A vertical lead screw hangs in a flanged ball bearing. Design the part that holds this bearing down in its housing when the screw is pushed up with as much as 170 N.

Zero is the top of the bearing's flange, which is 15 mm in diameter and lies in a 15.2 mm bore. The housing ends at +1.5 mm. A deck around it has its top at +1.0. A collar of 7.8 mm turns in the middle, and a belt runs across at +11.5.

The housing has a lower flange, 36 mm wide, with six M3 threads evenly spaced on a 14 mm radius. Three are for your part, through clearance holes in the deck. The other three take cap screws with 5.5 mm heads, sunk in the deck, which lock the housing. They go in after your part is on, while housing and part can still shift together. 200 a year.

The retainer must press on the bearing, not on the housing or deck. Its nose is 2 mm long, so the flange stays 0.5 mm above the housing's end and 1 mm above the deck. All the clamping goes into the bearing, and the housing can still shift.

The nose is 15.1 mm in its 15.2 mm bore. An 11.2 mm hole leaves 1.7 mm around the turning collar and keeps the nose off the bearing's inner ring.

The flange is 36 mm wide and 4 mm thick. Three 3.4 mm holes take its own screws, each carrying about 57 N. With 3 mm heads they end at +9, 2.5 mm under the belt. Between them are three 6 mm holes, through which the 5.5 mm heads of the locking screws pass. I turn it off the bar in 6061, drill it and anodise it.

CAD program (FreeCAD, mm):

```python
"""Screw retainer."""

import math

import FreeCAD as App
import Part
from FreeCAD import Vector

CLEARANCE = {1.6: 1.8, 2: 2.4, 2.5: 2.9, 3: 3.4, 4: 4.5}
LEAD_IN = 0.4
THIRDS = (0, 120, 240)
SCREW_BEARING = (5, 13, 4, 7.6)
SCREW_BEARING_ZS = (81.5, 95.5)
BEARING_RIM, RIM_PLAY, RING_FLOAT = (15, 1), 0.2, 0.3  # the bearing's flange: diameter, thickness
SCREW_HOUSING = (SCREW_BEARING, 18, 36, 7, 14, 90, SCREW_BEARING_ZS[0] - RING_FLOAT, SCREW_BEARING_ZS[1] + SCREW_BEARING[2])
LIP_W = 2
LOCK_ACCESS = 6
CLAMP_TURN = 60
SCREW_RETAINER = (2, 4)


def polar(radius, angle, centre=(0, 0)):
    return centre[0] + radius * math.cos(math.radians(angle)), centre[1] + radius * math.sin(math.radians(angle))


def three(radius, first=0, centre=(0, 0)):
    return [polar(radius, first + a, centre) for a in THIRDS]


def bore(shape, z, points, d, depth):
    """Cut holes that go down from height z."""
    return shape.cut([Part.makeCylinder(d / 2, depth, Vector(x, y, z - depth)) for x, y in points])


def section(profile):
    """The half section of a turned piece, from (radius, z) points."""
    points = [Vector(r, 0, z) for r, z in profile]
    return Part.Face(Part.makePolygon(points + points[:1]))


RIM_SEAT_D = BEARING_RIM[0] + RIM_PLAY


def retainer_profiles(sizes, mouth, nose, thick):
    """Outside and inside of a retainer, from its nose up; z = 0 is the underside of its flange. mouth: the bore that its nose enters."""
    r, flange = mouth / 2 - 0.05, sizes[2]
    return [(r - LEAD_IN, -nose), (r, LEAD_IN - nose), (r, 0), (flange / 2, 0), (flange / 2, thick)], [(mouth / 2 - LIP_W, z) for z in (-nose, thick)]


def retainer(sizes, mouth, nose, thick):
    outer, inner = retainer_profiles(sizes, mouth, nose, thick)
    ring = section(outer + inner[::-1]).revolve(Vector(0, 0, 0), Vector(0, 0, 1), 360)
    return bore(ring, thick, three(sizes[4]), CLEARANCE[3], thick)


LOCK_ACCESS_HOLES = three(SCREW_HOUSING[4], CLAMP_TURN)

nose, thick = SCREW_RETAINER
ring = retainer(SCREW_HOUSING, RIM_SEAT_D, nose, thick)
ring = bore(ring, thick, LOCK_ACCESS_HOLES, LOCK_ACCESS, thick)

result = ring
Part.show(result)
```
